The cargo cradle hangs from the drone's hub by two horizontal 30 mm tubes, gripped at four places. Design the upper half of that grip.

Datum is the tube's axis, with y pointing toward the hub's middle. The hub's floor, a 3 mm plate, has its underside 41 mm above the axis. It has four 5.5 mm holes for M5 screws from inside the hub, at y = 24 and 64, each 8 mm to either side along the tube. A separate cap closes the grip from below. It is drawn up by two M6 fasteners at y = -24 and 24, which reach 10 mm above the axis.

The finished cradle is lifted in from below, so the tube must enter that way. With cargo and batteries, in a 2 g pull-up, each place is pulled down with up to 700 N. Outdoor use; 160 a year.

The tube hangs outside the screw pattern, so the pull tries to peel this piece off the floor. That sets its shape: a block over the tube and a foot, 15 mm thick, that runs on to y = 74 and bears on the floor there. Taken about that end, 700 N puts about 500 N on each of the two screws nearest the tube, which is light work for M5.

It is milled from 6061, 30 mm wide, and anodised. The saddle is half of a 30.04 mm bore and open below, so the cradle rises straight into it. The lower face stops 0.5 mm above the tube's axis, which leaves the cap room to pull tight.

The M5 threads are 10.5 mm deep; an M5 x 12 uses 9 of that after the floor. The M6 threads below are 12 mm deep, and the block is tall enough that upper and lower holes never meet.

The model, in CadQuery:

```python
"""Leg clamp."""

import cadquery as cq

ARM_Z = 1112
PITCH = {3: 0.5, 4: 0.7, 5: 0.8, 6: 1, 8: 1.25}  # ISO coarse threads
CLAMP_PLAY = 0.04
HUB_HALF = 25
PLATE_T = 3
HUB_FACE = HUB_HALF + PLATE_T
ROOT_THREAD = 10.5
LEG_D = 30
CROSS_Z = 1043
CLAMP_W = 30
CLAMP_TOP = (-16, 74)
CLAMP_HALF = 32
CLAMP_BOLT_Y = 24
CLAMP_SPLIT = 0.5
CLAMP_EAR = 15
CLAMP_HOLES = [(x, y) for x in (-8, 8) for y in (24, 64)]


def tap(body, plane, d, depth, places):
    """A blind thread, drilled two pitches deeper."""
    return (
        body.copyWorkplane(cq.Workplane(plane))
        .pushPoints(places)
        .hole(d, depth)
        .pushPoints(places)
        .hole(d - PITCH[d], depth + 2 * PITCH[d])
    )


CLAMP_RISE = ARM_Z - HUB_FACE - CROSS_Z
CLAMP_THREADS = cq.Plane((0, 0, CLAMP_RISE), (1, 0, 0), (0, 0, 1))
CAP_THREADS, CAP_THREAD = cq.Plane((0, 0, CLAMP_SPLIT), (1, 0, 0), (0, 0, -1)), 12


def make_leg_clamp():
    """A saddle that is open below, so the finished cradle is lifted into it. Origin on the tube's axis, y toward the middle of the hub."""
    foot = CLAMP_RISE - CLAMP_EAR
    side = [
        (CLAMP_TOP[0], CLAMP_RISE),
        (-CLAMP_HALF, foot - 6),
        (-CLAMP_HALF, CLAMP_SPLIT),
        (CLAMP_HALF, CLAMP_SPLIT),
        (CLAMP_HALF, foot),
        (CLAMP_TOP[1], foot),
        (CLAMP_TOP[1], CLAMP_RISE),
    ]
    clamp = (
        cq.Workplane("YZ")
        .polyline(side)
        .close()
        .extrude(CLAMP_W / 2, both=True)
        .edges(cq.selectors.NearestToPointSelector((0, -CLAMP_HALF, foot - 6)))
        .fillet(6)
        .edges(cq.selectors.NearestToPointSelector((0, CLAMP_HALF, foot)))
        .fillet(8)
        .edges(cq.selectors.NearestToPointSelector((0, CLAMP_TOP[1], foot)))
        .fillet(3)
        .copyWorkplane(cq.Workplane("YZ", origin=(CLAMP_W / 2, 0, 0)))
        .hole(LEG_D + CLAMP_PLAY, CLAMP_W)
    )
    clamp = tap(clamp, CLAMP_THREADS, 5, ROOT_THREAD, CLAMP_HOLES)
    return tap(clamp, CAP_THREADS, 6, CAP_THREAD, [(0, -CLAMP_BOLT_Y), (0, CLAMP_BOLT_Y)])


result = make_leg_clamp()
```
